In a toy robot, four AA cells lie side by side, head to tail, 14.7 mm apart, and this part joins two neighbours in series. It stands on the bay's floor in a slot 28.1 mm wide and 0.95 mm deep, under a door 15.2 mm above the floor, with the cell axes 7.4 mm up and 7.35 mm either side of its middle. At one axis it must touch a plus nub, at least 1 mm high, that comes through a 6.4 mm gap in a rib whose front stands 2.2 mm from the slot's back wall, yet never touch a flat cell end resting on that rib; at the other it must centre a soldered coil spring of 4.4 mm bore that presses with 5 N and passes the rib in a 9.3 mm gap. Both gaps run up from the floor and are open at the top. It carries about 1 A, and 4.2 A at worst, indoors; 150,000 are needed a year.

The bridge is a flat plate stamped from 0.4 mm DC01 strip and nickel plated, so that it solders and resists rust. Steel is conductive enough: between the cells the path is 14.7 mm long and 15 mm wide, well under a milliohm.

One shape of pip does both jobs. It is 1 mm high, 4.2 mm across its foot and 2.2 mm across its top. Its tip stands 1.4 mm from the slot's back wall, so a nub reaches it, while a flat end on the rib stays 0.8 mm away. The foot just enters the spring's 4.4 mm bore and centres it for soldering. With two equal pips the spring can be soldered to either, so one plate serves at both ends of the bay. Seen from the cells, two of a robot's three bridges carry it on the left and one on the right.

The plate is 27.5 mm wide and drops into the slot freely. A barb on each edge widens it to 28.4 mm and bites into the plastic, so no screw is needed. At 15 mm high it stays just under the door.

CAD program (build123d, mm):

```python
"""Cell bridge, drawn lying on its back: x runs along the slot from the plate's middle, y up from the bay's floor, z from the plate's back toward the cells.

BAY_FLOOR and CELL_Z are heights above the seam of the robot's torso; only their difference counts here.
"""

import math
from build123d import *

BAY_FLOOR = 18.2
CELL_PITCH, CELL_Z = 14.7, 25.6
TAG_L = 5
STRIP = 0.4
CONTACT_HIGH = 15
CONTACT_BARB = 0.45
PIP_D = 2.2
PIP_HIGH = 1


def both(half):
    """An outline from its right half."""
    return [*half, *((-x, *rest) for x, *rest in reversed(half))]


def post(at, d, z0, z1, draft=1.0):
    """A round post or hole of diameter d on z0, narrowing toward z1."""
    base, height = Plane((*at, z0), x_dir=(0.6, 0.8, 0), z_dir=(0, 0, z1 - z0)), abs(z1 - z0)
    return Solid.make_cone(d / 2, d / 2 - height * math.tan(math.radians(draft)), height, base) if draft else Solid.make_cylinder(d / 2, height, base)


def cut(*shapes):
    add(shapes, mode=Mode.SUBTRACT, clean=False)


def join(*shapes):
    add(shapes, clean=False)


PIP_Y = CELL_Z - BAY_FLOOR


def contact_outline(pips):
    half = len(pips) * CELL_PITCH / 2 - 0.95
    tag = [(-1.5, 0), (-1.5, -TAG_L), (1.5, -TAG_L), (1.5, 0)] if len(pips) == 1 else []
    return [*tag, *both([(half, 0), (half, 1.5), (half + CONTACT_BARB, 4.2), (half, 5), (half, CONTACT_HIGH)])]


BRIDGE_PIPS = (-CELL_PITCH / 2, CELL_PITCH / 2)
pips = BRIDGE_PIPS

with BuildPart() as piece:
    with BuildSketch() as plate:
        Polygon(*contact_outline(pips), align=None)
        fillet(plate.vertices(), STRIP)
    extrude(amount=STRIP)
    join(*(post((x, PIP_Y), PIP_D + 2 * PIP_HIGH, STRIP, STRIP + PIP_HIGH, 45) for x in pips))
    cut(*(post((x, PIP_Y), PIP_D + 2 * PIP_HIGH, 0, PIP_HIGH, 45) for x in pips))

result = piece.part
```
